Two triggers in a mouse trap rock on one common axle, which is yours to design. One goes into each trap: 60,000 a year.

It lies on the flat top of a softwood block, 95 mm long; take x from the block's middle. Staples with 2.9 mm between their legs are driven over it at x = ±38.5. Each trigger has one turn of wire, 1.6 mm inside, close to x = ±20, over a 12 mm hole. The triggers are threaded on before the axle is laid down, and must rock freely.

Each trigger lifts the axle with 1.8 N while the trap is set. Fingers and falling traps will knock the triggers now and then. The axle must not creep out endways from under its staples. Outside x = ±35 the wood is solid to at least 10 mm deep.

A turn 1.6 mm inside leaves a good running fit on 1.2 mm wire. Between the staples, the triggers' lift bends the rod with about 1.8 x 19 = 34 N·mm, or 200 MPa, and lifts it by as much as 0.8 mm at the triggers. Soft wire would carry that too, but a hard knock could leave it bent and the triggers stiff, so the rod is spring steel.

It is straightened, cut, and bent at one end only. The other end stays straight for threading on the triggers.

The staples hold the rod down but not endways. The bent end does that: it turns down at x = 43.5, outside the staple, and goes 6 mm into the wood, 4 mm from the block's end. Driven in there without a hole, the blunt wire could split the block, so the block needs a 1.05 mm pilot hole, 6 mm deep, which still grips the wire. The bend has a radius of 1.8 mm, and the hole is countersunk to 3 mm across to make room for it, so that the rod lies flat. The straight end stops at x = -43.5, 5 mm past its staple and inside the block's outline.

The model, in FreeCAD:

```python
"""Pivot rod."""

import math

import FreeCAD as App
import Part
from FreeCAD import Vector

HEIGHT = 41
ROD_WIRE = 1.2
ROD_HALF = 43.5
ROD_Z = HEIGHT + ROD_WIRE / 2
ROD_DEPTH = 6
ROD_BEND = 1.8


def pivot_rod_path():
    start = Vector(-ROD_HALF, 0, 0)
    bend_start = Vector(ROD_HALF - ROD_BEND, 0, 0)
    bend_mid = Vector(
        ROD_HALF - ROD_BEND + ROD_BEND * math.sin(math.pi / 4),
        0,
        -ROD_BEND + ROD_BEND * math.cos(math.pi / 4),
    )
    bend_end = Vector(ROD_HALF, 0, -ROD_BEND)
    end = Vector(ROD_HALF, 0, HEIGHT - ROD_DEPTH - ROD_Z)
    return Part.Wire([
        Part.LineSegment(start, bend_start).toShape(),
        Part.Arc(bend_start, bend_mid, bend_end).toShape(),
        Part.LineSegment(bend_end, end).toShape(),
    ])


path = pivot_rod_path()
diameter = ROD_WIRE

profile = Part.Wire(
    Part.Circle(Vector(-ROD_HALF, 0, 0), Vector(1, 0, 0), diameter / 2).toShape()
)
result = path.makePipeShell([profile], True, True)
Part.show(result)
```
